A sealed electronics box sits inside the hull of a rescue buoy. If the hull ever leaks, the box must still keep water off the circuit board. This part seals its lid. The box is opened perhaps once in its life, for repair.

From the centre of the box's mouth:
- the opening is 123 × 79 mm with corners of about 9.5 mm radius;
- the lid has a lip, 122 × 78 mm outside, that hangs into the opening;
- lid and box flange are both 148 × 104 mm, corners 10 mm;
- six screws stand at (±66, ±44) and (0, ±46) mm, each in a solid stop 5.6 mm across and 1.5 mm high, which the lid comes down on.

Both flanges are moulded plastic, 3 to 3.5 mm thick, and must not bow between the screws. We make 1,000 boxes a year.

Thin plastic flanges with screws up to 88 mm apart would bow over a hard rubber seal. Closed-cell EPDM sponge needs far less force, so I cut the gasket from 2.4 mm sheet. The stops hold the gap at 1.5 mm, a squeeze of 37%, however hard the screws are turned.

The outline matches the flanges at 148 × 104 mm, so it is easy to see whether it lies straight. The window is 123 × 79 mm, level with the box's inner wall and 0.5 mm clear of the lid's lip.

The narrowest places are at the two middle screws, where 3.3 mm of sponge remain outside the hole and 3.8 mm inside. The holes are 5.4 mm on 5.6 mm stops. The slight stretch holds the gasket on the box while the lid, with its cables, is brought down.

The model, in OpenSCAD:

```openscad
// Box gasket.

$fn = 96;

GASKET = 2.4;
GASKET_GRIP = 0.96;  // a gasket's hole, as a share of the stop that stands in it
BOX_SIZE = [128, 84];
BOX_ROUND = 12;
BOX_FLANGE = 9;
LID_SCREWS = concat([for (x = [-66, 66], y = [-44, 44]) [x, y]], [[0, -46], [0, 46]]);
LID_STOP_D = 5.6;

eps = 0.01;

module rounded(size, r, grow = 0) {
    offset(r = r + grow)
        square([size[0] - 2 * r, size[1] - 2 * r], center = true);
}

module discs(d, places = [[0, 0]]) {
    for (p = places)
        translate(p)
            circle(d = d);
}

module lid_outline() {
    rounded(BOX_SIZE, 0, BOX_FLANGE + 1);
}

difference() {
    linear_extrude(GASKET)
        lid_outline();
    translate([0, 0, -eps])
        linear_extrude(GASKET + 2 * eps) {
            rounded(BOX_SIZE, BOX_ROUND, -2.5);
            discs(GASKET_GRIP * LID_STOP_D, LID_SCREWS);
        }
}
```
